Eight wheels press a robot's rubber tracks to the ground, in pairs on fixed axles. All distances here are from the track's middle plane, outward along the axle. The wheel turns on two sealed bearings, 17 × 40 × 12 mm, side by side from 53 to 77 mm. The band it rolls on lies 80 mm from the axle's centre and ends at 90 mm; guide horns from 53 to 61 mm stand 20 mm above it and must pass inside the rim. The swing arm's side plates end at 46 mm, and its axle tube, 22 mm in diameter, runs on to the bearings. Outside the bearings, a 24 mm washer and an M12 nut must be reached with a socket. A hard bump puts 865 N on one wheel, at up to 205 rpm, in mud. The robot's mass is limited. 2,400 a year.

The wheel must run true on its bearings and stay light. I turn it from a sawn 6061-T6 blank, with bearing seat and rim in one chucking.

The rim is 160 mm in diameter and runs from 62 to 82 mm: 1 mm outside the horns and 8 mm inside the band's edge. The hub reaches in to 47.5 mm, 1.5 mm short of the arm. At 54 mm in diameter it stays above the horns.

The bearings sit between a 2 mm lip and a circlip on the arm's side. The lip's 35 mm opening lets the washer and a socket through.

A pocket 15 mm deep in the inner face leaves a web of 4 to 5 mm and a rim wall of 4 mm. It removes about 0.64 kg a wheel, 5 kg on the robot. It opens toward the arm, so the outer face is nearly flat and easy to hose clean. The aluminium stays bare.

The part in CadQuery (millimetres):

```python
"""Road wheel."""

import math
import cadquery as cq

BEARING = {6005: (25, 47, 12), 6201: (12, 32, 10), 6203: (17, 40, 12), 6902: (15, 28, 7)}  # ISO 15: bore, outside, width
SEAT_R = {number: outside / 2 - 0.01 for number, (_, outside, _) in BEARING.items()}  # N7
CIRCLIP = {32: (1.2, 33.7, 1.3, 3.2), 40: (1.75, 42.5, 1.85, 3.9)}  # DIN 472 by bore: thickness, groove, its width, the ring's back
WHEEL_R, WHEEL_S, WHEEL_W, WHEEL_HUB_R, WHEEL_HUB_S, WHEEL_DISH_R = 80, 82, 20, 27, 47.5, 53
WHEEL_BEARING_S, WHEEL_POCKET_R, WHEEL_POCKET_DEEP = 53, 76, 15


def polar(r, degrees, about=(0, 0)):
    return about[0] + r * math.cos(math.radians(degrees)), about[1] + r * math.sin(math.radians(degrees))


def heading(a, b):
    return math.degrees(math.atan2(b[1] - a[1], b[0] - a[0]))


def chamfered(profile):
    """A lathe profile of (radius, z) corners; a third number is that corner's chamfer."""
    points = []
    for before, corner, after in zip([profile[-1], *profile], profile, [*profile[1:], profile[0]]):
        here = corner[:2]
        points += [polar(corner[2], heading(here, other), here) for other in (before, after)] if len(corner) > 2 else [here]
    return points


def circlip_groove(number, at):
    """Profile corners of the groove that ends at a bearing's face."""
    _, groove, slot, _ = CIRCLIP[BEARING[number][1]]
    return [(SEAT_R[number], at), (groove / 2, at), (groove / 2, at - slot), (SEAT_R[number], at - slot)]


WHEEL_LIP = WHEEL_BEARING_S + 2 * BEARING[6203][2]
WHEEL_PROFILE = [(SEAT_R[6203], WHEEL_HUB_S, 0.6), (WHEEL_HUB_R, WHEEL_HUB_S, 1), (WHEEL_HUB_R, WHEEL_S - WHEEL_W), (WHEEL_R, WHEEL_S - WHEEL_W, 1.5),
                 (WHEEL_R, WHEEL_S, 1.5), (WHEEL_DISH_R + 1, WHEEL_S), (WHEEL_DISH_R, WHEEL_S - 1), (24, WHEEL_S - 1), (22, WHEEL_S - 3), (17.5, WHEEL_S - 3),
                 (17.5, WHEEL_LIP), (SEAT_R[6203], WHEEL_LIP), *circlip_groove(6203, WHEEL_BEARING_S)]

wheel = cq.Workplane("XZ").polyline(chamfered(WHEEL_PROFILE)).close().revolve(360, (0, 0, 0), (0, 1, 0))

# lightening pocket in the inner face
pocket = (
    cq.Workplane("XY")
    .workplane(offset=WHEEL_S - WHEEL_W)
    .circle(WHEEL_POCKET_R)
    .circle(WHEEL_HUB_R + 1)
    .extrude(WHEEL_POCKET_DEEP)
)

result = wheel.cut(pocket)
```
